A removable key with a 10.8 mm square turns this part, which drives the scroll of a three-jaw chuck at a sixth of its own speed. Distances run outward from the chuck's axis, square to it. The body offers a 10 mm bore from 36 to 44 mm and a 32 mm bore from 82 mm to the rim at 105 mm; between them, a slot 15 mm wide reaches from 44 to 53 mm.

The scroll has 72 bevel teeth from 57 mm to its rim at 82.3 mm, module 2.25 at 81 mm, pressure angle 25 degrees, with its apex on the chuck's axis. A fixed pin, 4.8 mm thick, crosses at 94 mm, 15.2 mm beside this part's axis, to keep it in. Key torque is 110 N m, in grease and some chips. With three in each chuck, 1,800 are needed a year.

A ratio of 6 : 1 to 72 teeth gives 12 teeth. The key's 110 N m acts at a mean radius of 11.5 mm, so a tooth carries up to 9.6 kN. I use short teeth, thickened by a shifted profile, to keep their roots strong at so small a number, and case-hardened 16MnCr5 for a hard skin on a tough core.

A bearing at each end supports the teeth: a head of 31.94 mm and a pilot of 9.94 mm. The 13 mm neck passes the 15 mm slot. The 18 mm waist behind the teeth is the narrowest place under full torque, at 16 × 110,000 / (π × 18³) = 96 MPa.

A groove 5.2 mm wide and 25 mm across at its root takes the pin with 0.4 mm of end play. The square socket is 13 mm deep, with a round hole to 16 mm as chip room for the broach. The head ends 1.5 mm inside the rim.

The blank is turned and the tapering gaps are milled.

CAD program (build123d, mm):

```python
"""Pinion. The origin is the apex of its cone, on the chuck's axis."""

from math import acos, cos, degrees, pi, radians, sin, tan
from build123d import *

SLIP = 0.2
HUB_D = 88
BEVEL_MODULE, SCROLL_TEETH, PINION_TEETH, BEVEL_ANGLE, BEVEL_BACKLASH = 2.25, 72, 12, 25, 0.3
BEVEL_ADDENDUM, BEVEL_SHIFT, BEVEL_CLEAR, BEVEL_W = 0.9, 0.15, 0.2, 24  # stub teeth, in modules; face width
PINION_D = 32
PINION_HEAD = (84, 103.5)
PINION_WAIST = 18
PINION_NECK = 13
PINION_FIT = 0.06
PILOT_D, PILOT_END, SQUARE, SQUARE_L, SQUARE_HOLE, SQUARE_HOLE_L = 10, 37, 11, 13, 11.2, 16
GROOVE_AT = 94
GROOVE_W = 5.2
GROOVE_D = 25
BEVEL_R, PINION_R = BEVEL_MODULE * SCROLL_TEETH / 2, BEVEL_MODULE * PINION_TEETH / 2
PINION_TIP = PINION_R + (BEVEL_ADDENDUM + BEVEL_SHIFT) * BEVEL_MODULE
SCROLL_TIP = PINION_R - (BEVEL_ADDENDUM - BEVEL_SHIFT) * BEVEL_MODULE
BEVEL_CUT = (BEVEL_R - BEVEL_W - 1, BEVEL_R + 2)
HIGH = (Align.CENTER, Align.CENTER, Align.MAX)


def polar(radius, angle, centre=(0, 0)):
    return centre[0] + radius * cos(radians(angle)), centre[1] + radius * sin(radians(angle))


def slope(angle):
    return tan(radians(angle))


def chamfered(points):
    """The corners (r, z) of a turned section; a third number is a chamfer."""
    corners = []
    for before, (r, z, *size), after in zip(points[-1:] + points, points, points[1:] + points[:1]):
        for other in (before, after) if size else ():
            corners.append(tuple(Vector(r, z) + Vector(other[0] - r, other[1] - z).normalized() * size[0])[:2])
        corners += [] if size else [(r, z)]
    return corners


def turned(points):
    with BuildPart() as body:
        with BuildSketch(Plane.XZ):
            Polygon(*chamfered(points), align=None)
        revolve()
    return body.part


def blind_hole(d, depth):
    Cylinder(d / 2, depth, align=HIGH, mode=Mode.SUBTRACT)


def tooth_space(pitch_r, pressure_angle, width, root_r, tip_r):
    """The space between two involute teeth, on +x; width is taken on the pitch circle."""
    base_r = pitch_r * cos(radians(pressure_angle))

    def half_angle(r):
        roll, at_pitch = acos(min(base_r / r, 1)), radians(pressure_angle)
        return degrees(width / 2 / pitch_r + tan(roll) - roll - tan(at_pitch) + at_pitch)

    with BuildSketch() as space:
        with BuildLine():
            root, base, middle, tip = (polar(r, half_angle(r)) for r in (root_r, base_r, (base_r + tip_r) / 2, tip_r))
            Polyline((root_r, 0), root, base)
            ThreePointArc(base, middle, tip)
            Line(tip, (tip_r + 1, 0))
            mirror(about=Plane.XZ)
        make_face()
    return space.sketch


PINION_TOOTH = BEVEL_MODULE * (pi / 2 + 2 * BEVEL_SHIFT * slope(BEVEL_ANGLE))
PINION_ROOT = SCROLL_TIP - BEVEL_CLEAR * BEVEL_MODULE
PINION = [
    (0, PILOT_END), ((PILOT_D - PINION_FIT) / 2, PILOT_END, 0.5), ((PILOT_D - PINION_FIT) / 2, HUB_D / 2 + SLIP), (PINION_NECK / 2, HUB_D / 2 + SLIP),
    (PINION_NECK / 2, BEVEL_R - BEVEL_W), (PINION_TIP * (1 - BEVEL_W / BEVEL_R), BEVEL_R - BEVEL_W), (PINION_TIP, BEVEL_R),
    (PINION_WAIST / 2, BEVEL_R), (PINION_WAIST / 2, PINION_HEAD[0]), ((PINION_D - PINION_FIT) / 2, PINION_HEAD[0]),
    ((PINION_D - PINION_FIT) / 2, GROOVE_AT - GROOVE_W / 2), (GROOVE_D / 2, GROOVE_AT - GROOVE_W / 2), (GROOVE_D / 2, GROOVE_AT + GROOVE_W / 2),
    ((PINION_D - PINION_FIT) / 2, GROOVE_AT + GROOVE_W / 2), ((PINION_D - PINION_FIT) / 2, PINION_HEAD[1], 1), (0, PINION_HEAD[1]),
]


def pinion_gap():
    return tooth_space(PINION_R, BEVEL_ANGLE, pi * BEVEL_MODULE - PINION_TOOTH + BEVEL_BACKLASH / 2, PINION_ROOT, PINION_TIP + 0.2)


space = loft([Pos(Z=z) * scale(pinion_gap(), z / BEVEL_R, about=(0, 0, 0)) for z in BEVEL_CUT], ruled=True)
with BuildPart() as pinion:
    add(turned(PINION))
    with PolarLocations(0, PINION_TEETH, 180 / PINION_TEETH):
        add(space, mode=Mode.SUBTRACT)
    with Locations((0, 0, PINION_HEAD[1])):
        blind_hole(SQUARE_HOLE, SQUARE_HOLE_L)
        Box(SQUARE, SQUARE, SQUARE_L, align=HIGH, mode=Mode.SUBTRACT)

result = pinion.part
```
